A camera of up to 1.7 kg sits in a cradle that a small direct-drive motor tilts. The cradle has a side plate at each end; 24 plates a year.

Datum: the tilt axis, with the lens pointing forward.
- Hub, motor or bearing stub: a 10 mm shaft and four M3 screws on a 25 mm circle, at 45 degrees to the vertical.
- Cradle floor, 8 mm thick, top face 38 mm below the axis. Its end has M3 threads 20 mm behind and 2 mm ahead of the axis, and 3 mm dowels 14 and 4 mm behind it, all at mid-thickness.
- Upper bar: 10 mm round, M3 thread in its end, at most 67 mm above the axis. It must come down 14 mm for lower cameras.
- The motor holds only 0.2 N m, so the camera's height on the axis must adjust by 6 mm each way.
- Camera and floor must stay square to the axis.

The motor's 0.2 N m equals 1.7 kg only 12 mm off the axis, so adjustment matters more than strength. I mill the plate from 8 mm of 6061: flat and stiff, with all interfaces in one outline.

The hub has five upright slots, one 10.1 mm wide for the shaft and four of 3.5 mm for the screws, each with 12 mm of travel. With the screws slack, the whole cradle slides up or down on the shaft, which guides it. Round these slots the plate is 28 mm wide, which leaves 3.4 mm outside the screw slots.

Above, it narrows to a 12 mm stem with a slot that gives the bar 14 mm of travel. Below, a 34 mm foot reaches back to cover the floor's screws and dowels. The dowel holes are a sliding 3.02 mm, so they set the floor square while the screws only clamp. Inside corners are rounded by 4 mm for the cutter.

CAD program (CadQuery, mm):

```python
"""Cradle side. x points forward, y up. It slides on the tilt axis for the camera's height, and the bar in its top for the camera's shoe."""

import math
import cadquery as cq

BEARING_ID = 10
HEIGHT_SLIDE = (-6, 6)
BAR_SLIDE = 14
SLOT_W = 3.5
DOWEL_FIT = 3.02
CAN_SCREW_R = 12.5
BAR_T = 8
CRADLE_FLOOR = -38
CRADLE_TOP = 67
CRADLE_BASE_T = 8
CRADLE_SCREWS = [-20, 2]
CRADLE_DOWELS = [-14, -4]
CLEAR = {2: 2.4, 2.5: 2.9, 3: 3.4, 4: 4.5}
PILOT_D = BEARING_ID + 0.1


def sin(angle):
    return math.sin(math.radians(angle))


def cos(angle):
    return math.cos(math.radians(angle))


def polar(radius, angle):
    return radius * cos(angle), radius * sin(angle)


def circle_of(radius, angles):
    return [polar(radius, angle) for angle in angles]


DIAGONALS = (45, 135, 225, 315)
CAN_SCREWS = circle_of(CAN_SCREW_R, DIAGONALS)


def balance_slots(body, travel, angle):
    """For a motor's shaft and the four screws in its can: with these slackened, the piece slides."""
    middle_x, middle_y = polar(sum(travel) / 2, angle)
    for points, width in (([(0, 0)], PILOT_D), (CAN_SCREWS, SLOT_W)):
        body = (
            body.pushPoints([(middle_x + x, middle_y + y) for x, y in points])
            .slot2D(travel[1] - travel[0] + width, width, angle)
            .cutThruAll()
        )
    return body


low, top = CRADLE_FLOOR - CRADLE_BASE_T, CRADLE_TOP + 6
side = (
    cq.Workplane("XY")
    .polyline([(-26, low), (8, low), (8, -28), (14, -19), (14, 19), (6, 29), (6, top), (-6, top), (-6, 29), (-14, 19), (-14, -25), (-26, CRADLE_FLOOR + 2)])
    .close()
    .extrude(BAR_T)
    .edges("|Z")
    .edges("not <Y")
    .fillet(4)
    .pushPoints([(x, low + CRADLE_BASE_T / 2) for x in CRADLE_SCREWS])
    .circle(CLEAR[3] / 2)
    .cutThruAll()
    .pushPoints([(x, low + CRADLE_BASE_T / 2) for x in CRADLE_DOWELS])
    .circle(DOWEL_FIT / 2)
    .cutThruAll()
    .pushPoints([(0, CRADLE_TOP - BAR_SLIDE / 2)])
    .slot2D(BAR_SLIDE + SLOT_W, SLOT_W, 90)
    .cutThruAll()
)

result = balance_slots(side, HEIGHT_SLIDE, 90)
```
